The tilt of a massage chair's face rest is set by two of these links, one on each side. Datum: the turning axis, and the plane where its outer teeth mesh. The link turns on an 18 mm neck between two toothed rings, 27 to 36 mm in diameter with 48 radial V teeth each, whose meshing planes are 5.5 mm apart. At 120 mm from the axis it must guide and retain a 3 mm rib with a 10.4 mm wide slot; the rib's near face is 5.8 mm inward of the datum plane. At 74 mm a 6 mm square steel bar, ending 3.5 mm inward of that plane, keys it to the opposite link. The rib loads it with up to 100 N. When the clamp is released, the toothed end must spring 1.1 mm sideways so that the teeth click past. Skin oil may reach it. Yearly need: 6,000.

Teeth on both faces, a peg and a square socket in one piece call for injection moulding. Glass-filled nylon (PA6-GF30) is stiff enough to hold the tilt and still lets the toothed end spring.

The web is 4 mm thick. Springing 1.1 mm over the 68 mm or so to the bar strains it by 3 x 4 x 1.1 / (2 x 68²) = 0.14 %. The web tapers from 23 mm at the eye to 16 mm at the tip, following the moment. Beside the eye, 100 N x 102 mm on a 22 x 4 mm section gives about 32 MPa.

The 10 mm peg ends 0.3 mm beyond the rib, so a washer and a tapping screw in its 3.6 mm bore retain the rib without pinching it. The bar's socket has a tight land 6 mm long, 0.05 mm under the bar's size, behind a tapered 6 mm mouth that guides the bar in.

CAD program (FreeCAD, mm):

```python
"""Crank. Toothed on both faces of its eye, half a tooth round from the two rings it meshes with. The origin is in the outer pitch plane."""

import FreeCAD as App
import Part
from FreeCAD import Vector
from math import degrees, hypot, radians, tan

PLAY = 0.3
HUB_L = 90
DISC_D = 36
DISC_T = 5
TEETH, TEETH_BORE, TOOTH_ROOT, TOOTH_TOP, TEETH_BASE = 48, 27, 0.65, 0.4, 0.75  # heights from the pitch plane
TOOTH = 360 / TEETH
RAIL_WALL = 3
NECK_D = 18
CRANK_L = 120
CRANK_T = 5.5
CRANK_ROOT = 23
CRANK_TIP = 16
PEG_PILOT = 3.6
BAR, BAR_R, BAR_L, BAR_AT = 6, 0.5, 104, 74  # a square bar keys the two cranks together, so that they click as one
SOCKET_LAND, SOCKET_LEAD, SOCKET_WALL, SOCKET_TIGHT = 6, 6, 2.5, 0.05  # its seat in a crank: a tight land behind a tapered mouth
SPACER_D = 10
SPACER_L = HUB_L + 2 * DISC_T
DRAFT = 1
CRANK_Y = SPACER_L / 2 + CRANK_T  # from the chair's middle to the outer pitch plane
PEG_L = RAIL_WALL + 2 * PLAY


def face_teeth():
    """A ring of radial V teeth about the pitch plane z = 0; it meshes with its like, half a tooth round."""
    sections = []
    for r in (TEETH_BORE / 2 - 1, DISC_D / 2 + 1):
        half, deep = r * tan(radians(180 / TEETH)), TOOTH_ROOT * r / (DISC_D / 2)
        points = [Vector(r, 0, -deep), Vector(r, 0.97 * half, 0.94 * deep), Vector(r, -0.97 * half, 0.94 * deep)]
        sections.append(Part.makePolygon(points + points[:1]))
    groove = Part.makeLoft(sections, True, True)
    grooves = [groove.rotated(Vector(0, 0, 0), Vector(0, 0, 1), i * TOOTH) for i in range(TEETH)]
    base, height = Vector(0, 0, -2 * TOOTH_ROOT), 2 * TOOTH_ROOT + TOOTH_TOP
    ring = Part.makeCylinder(DISC_D / 2, height, base).cut(Part.makeCylinder(TEETH_BORE / 2, height, base))
    return ring.cut(grooves)


def tapered_bar(root, tip, long, corner):
    """From the middle of an eye to half its own width past the pivot at its tip."""
    end = long + tip / 2
    slope = (root - tip) / 2 / end
    y_root = root / 2 - corner * hypot(1, slope)
    x_tip = end - corner
    y_tip = y_root - slope * x_tip
    return [Vector(0, -y_root, 0), Vector(x_tip, -y_tip, 0), Vector(x_tip, y_tip, 0), Vector(0, y_root, 0)], corner


def rounded_square(side, corner):
    c = side / 2 - corner
    return [Vector(-c, -c, 0), Vector(c, -c, 0), Vector(c, c, 0), Vector(-c, c, 0)], corner


def drafted(outline, depth, draft=0):
    """Down from z = 0, narrowing by the draft. The outline is the centres of its corners, counterclockwise, and their radius."""
    centres, radius = outline
    down = Vector(0, 0, -depth)
    end_radius = radius - depth * tan(radians(draft))
    parts = []
    for i, centre in enumerate(centres):
        side = centres[(i + 1) % len(centres)] - centre
        turn = degrees((centre - centres[i - 1]).getAngle(side))
        out = Vector(side.y, -side.x, 0)
        out.normalize()
        flank = Part.Face(
            Part.makePolygon([centre, centre + out * radius, centre + out * end_radius + down, centre + down, centre])
        )
        parts += [flank.extrude(side), flank.revolve(centre, Vector(0, 0, -1), turn)]
    core = Part.Face(Part.makePolygon(centres + centres[:1])).extrude(down)
    return core.multiFuse(parts).removeSplitter()


inside, land = TEETH_BASE - CRANK_T, BAR_L / 2 - CRANK_Y - SOCKET_LAND

# eye and arm
web_t = CRANK_T - 2 * TEETH_BASE
web_draft = web_t * tan(radians(DRAFT))
arm = drafted(tapered_bar(CRANK_ROOT, CRANK_TIP, CRANK_L, CRANK_TIP / 2 - 1), web_t, DRAFT)
arm = arm.translated(Vector(0, 0, -TEETH_BASE))
neck_r, eye_r = (NECK_D + PLAY) / 2, DISC_D / 2 + PLAY
neck = Part.makeCone(neck_r + web_draft, neck_r, web_t, Vector(0, 0, inside))
crank = Part.makeCone(eye_r - web_draft, eye_r, web_t, Vector(0, 0, inside)).fuse(arm).cut(neck)

# teeth
teeth = face_teeth().rotated(Vector(0, 0, 0), Vector(0, 0, 1), TOOTH / 2)
inner_teeth = teeth.rotated(Vector(0, 0, 0), Vector(1, 0, 0), 180).translated(Vector(0, 0, -CRANK_T))
crank = crank.fuse(teeth).fuse(inner_teeth)

# socket for the bar
socket = drafted(
    rounded_square(BAR + 2 * SOCKET_WALL, BAR_R + SOCKET_WALL), inside - (land - SOCKET_LEAD), DRAFT
).translated(Vector(BAR_AT, 0, inside))
seat = rounded_square(BAR - SOCKET_TIGHT, BAR_R)
tight = drafted(seat, SOCKET_LAND).translated(Vector(BAR_AT, 0, land + SOCKET_LAND))
mouth = drafted(seat, SOCKET_LEAD, -DRAFT).translated(Vector(BAR_AT, 0, land))
crank = crank.fuse(socket).cut(tight).cut(mouth)

# peg
tip, down = Vector(CRANK_L, 0, inside), Vector(0, 0, -1)
crank = (
    crank.fuse(Part.makeCylinder(CRANK_TIP / 2 - 1, TEETH_BASE, tip, down))
    .fuse(Part.makeCylinder(SPACER_D / 2, TEETH_BASE + PEG_L, tip, down))
    .cut(Part.makeCylinder(PEG_PILOT / 2, SPACER_L, Vector(CRANK_L, 0, -SPACER_L / 2)))
)

result = crank.removeSplitter()
Part.show(result)
```
